This lever decides whether a breaker's close button can act. It lets a link down only when the trip latch is set and the contacts are open. Datum: its pivot, a 9.9 mm pin; (back, up) in mm.
- Link: hangs on a shoulder screw with an M5 thread 4 mm long, at (-20.8, -1.1) lifted and (-19.0, -8.5) let down, a turn of 21°.
- Latch pin: 3 mm round, standing 4 mm out of its paddle. At (-20.4, 17.3) when latched it must leave the lever free; moving to (-15.3, 17.3) it lifts the link.
- Main shaft's arm: 5 mm thick, hub radius 18 at (44, 30), tip radius 7. Tip centre at (21.8, 39.0) with contacts open; at (22.4, 19.5), closed, it holds the link lifted.
- A tension spring of 1 to 2 N, anchored at (8, 47), lets the link down. It hooks on a 4 mm post.
- Greased, indoors; 1,500 a year.

Three arms in one plane do the job, so a flat plate is enough. Loads are a few newtons. I laser-cut it from 4 mm mild steel, ream the 10 mm pivot, drill and tap the link's M5 hole, and zinc it. The spring's post is a grooved pin that is pressed in, so its 4 mm hole is only drilled. The 4 mm gives the shoulder screw's thread its full length and matches the latch pin's reach.

The front arm carries the link's M5 thread, 20.8 mm from the pivot. The rear arm ends in a 4 mm radius, 27 mm out. With the contacts closed, the shaft arm's flank lies against it with under 0.1 mm of play; with them open it is well clear.

The third arm is a finger with a straight front face. The latch pin slides almost 7 mm along that face as it moves, and a straight face keeps the 0.1 mm play the same at both ends.

The spring's post sits on the rear arm, 15 mm out, so its upward pull lowers the link.

The model, in CadQuery:

```python
"""Ready lever. Drawn lifted. It lets the close link down only while the main shaft's arm is off its tail (contacts open) and the paddle's pin is off its finger (latch set)."""

import cadquery as cq
from math import acos, atan2, cos, degrees, dist, radians, sin


def polar(centre, radius, angle):
    return (centre[0] + radius * cos(radians(angle)), centre[1] + radius * sin(radians(angle)))


def heading(a, b):
    return degrees(atan2(b[1] - a[1], b[0] - a[0]))


def turned(point, centre, angle):
    return polar(centre, dist(centre, point), heading(centre, point) + angle)


def seen_from(origin, point):
    return (point[0] - origin[0], point[1] - origin[1])


PLAY = 0.1  # a running pin is this much under its hole
HATCHET = (4, 213)
HATCHET_RIM = 38
HATCHET_TIP = 118
TRIP_SHAFT = polar(HATCHET, HATCHET_RIM, HATCHET_TIP)
TRIP_TURN = 18
PADDLE_L = 16.5
PADDLE_END = polar(TRIP_SHAFT, PADDLE_L, -90 - TRIP_TURN / 2)  # latched
STEM_TIP = PADDLE_END[0] - 4
READY_T = 4
READY_SWING = 21
READY_PIN_D = 3
READY_TAIL, READY_EAR, CLOSE_LINK_SET = polar(HATCHET, 27, 18), polar(HATCHET, 15, 18), (STEM_TIP + 5.4, 204.5)
CLOSE_LINK_PIN = turned(CLOSE_LINK_SET, HATCHET, -READY_SWING)
POST_D = 4


def lever(thickness, a, b):
    """Two circles (u, v, radius), joined by their common tangents."""
    way, spread = heading(a, b), degrees(acos((a[2] - b[2]) / dist(a[:2], b[:2])))
    back = [polar(a, a[2], way + turn) for turn in (spread, 180, -spread)]
    tip = [polar(b, b[2], way + turn) for turn in (-spread, 0, spread)]
    return (
        cq.Workplane("XY")
        .moveTo(*back[0])
        .threePointArc(back[1], back[2])
        .lineTo(*tip[0])
        .threePointArc(tip[1], tip[2])
        .close()
        .extrude(thickness)
    )


face = PADDLE_END[0] + READY_PIN_D / 2 + PLAY - HATCHET[0]
finger = (
    cq.Workplane("XY")
    .polyline([(face, -6), (-4, -2), (face + 6, 8), (face + 5, 20.5), (face, 20.5)])
    .close()
    .extrude(READY_T)
    .edges(cq.selectors.NearestToPointSelector((face + 6, 8, READY_T / 2)))
    .fillet(4)
    .edges("|Z and >Y")
    .fillet(2)
    .rotate((0, 0, 0), (0, 0, 1), -READY_SWING)
)
pin, tail, ear = (seen_from(HATCHET, point) for point in (CLOSE_LINK_PIN, READY_TAIL, READY_EAR))

result = (
    lever(READY_T, (*pin, 6), (0, 0, 9))
    .union(lever(READY_T, (0, 0, 9), (*tail, 4)))
    .union(finger)
    .faces(">Z")
    .workplane(origin=(0, 0, 0))
    .pushPoints([(0, 0)])
    .hole(10)
    .pushPoints([pin])
    .hole(5)
    .pushPoints([ear])
    .hole(POST_D)
)
```
